The thumb presses this piece thousands of times a day to dispense from a hand pipette. Heights are from the top of the carrier it is fixed to.

- Carrier: takes a 2.2 x 9.5 mm screw on the axis, thread depth 8.2 mm, head 4.2 mm across. Two lugs, 2 x 1.8 mm and 1 mm high, stand 4.4 mm either side of the axis.
- Guide: a hole of 11.5 mm in the head cover, whose top is at 3.3 mm when the button is up.
- Stroke: 8.5 mm down.
- Cap on top: plugs in with a 16.3 mm skirt, 2.6 mm deep. Two barbs reach 17.1 mm across, with their widest part 1.75 to 1.9 mm below the rim. It must come off for repair.
- Load: 35 N from the thumb.
- Wiped with isopropanol; gloved hands.
- 20,000 a year.

Acetal suits a stem that slides in a plastic hole, and it is springy enough for the cap's barbs to snap past the rim. The button is moulded in one straight pull.

The stem is 11.1 mm across, which gives 0.2 mm of play a side. A rounded flare joins it to the head from 12.6 mm up. With the button fully down, about 1.6 mm is left between flare and cover, so the carrier's own stop ends the stroke and not the head.

The screw goes in from above through the hollow stem and clamps a 2 mm floor. Two notches in the stem's end fit over the lugs, so the button can't unscrew itself.

The head is 19.7 mm across, with 12 shallow flutes. Its mouth is 16.4 mm wide with a groove 0.4 mm deep for the barbs, shallow enough to strip off the core.

The part in build123d (millimetres):

```python
"""Button."""

from math import atan2, degrees, radians, tan
from build123d import *

DRAFT = 0.55  # degrees
PLAY = 0.2
UP = (Align.CENTER, Align.CENTER, Align.MIN)
BUTTON_D = 19.7
BUTTON_H = 20.2
BUTTON_STEM_D = 11.1
FLUTES = 12
CAP_SEAT_R = 8.2
CAP_BEAD = 0.4
FIN_T = 2
LUG_Y, LUG_L, LUG_H = 4.4, 1.8, 1
CLEAR_D = 2.6
CLAMPED = 2


def slope(length):
    return length * tan(radians(DRAFT))


stem, head, top = BUTTON_STEM_D / 2, BUTTON_D / 2, BUTTON_H
with BuildPart() as button:
    with BuildSketch(Plane.XZ) as profile:
        Polygon((CLEAR_D / 2, 0), (stem - slope(14), 0), (stem, 13.6), (head - 0.8, 15.2), (head, top), (CAP_SEAT_R, top),
                (CAP_SEAT_R, top - 1.25), (CAP_SEAT_R + CAP_BEAD, top - 1.5), (CAP_SEAT_R + CAP_BEAD, top - 2), (CAP_SEAT_R - 0.3, top - 3.3), (3.8, 15), (3.8 - slope(14), CLAMPED), (CLEAR_D / 2, CLAMPED), align=None)
        fillet([v for v in profile.vertices() if v.X == stem], 1.5)
    revolve(axis=Axis.Z)
    with PolarLocations(head - 0.15, FLUTES, 9), Locations((0, 0, top - 2.5)):
        Cylinder(0.45, 7, rotation=(0, degrees(atan2(0.8, 5)), 0), mode=Mode.SUBTRACT)
    with GridLocations(0, 2 * LUG_Y + 1, 1, 2):  # notches for the carrier's lugs
        Box(FIN_T + PLAY, LUG_L + 1 + 2 * PLAY, LUG_H + PLAY, align=UP, mode=Mode.SUBTRACT)

result = button.part
```
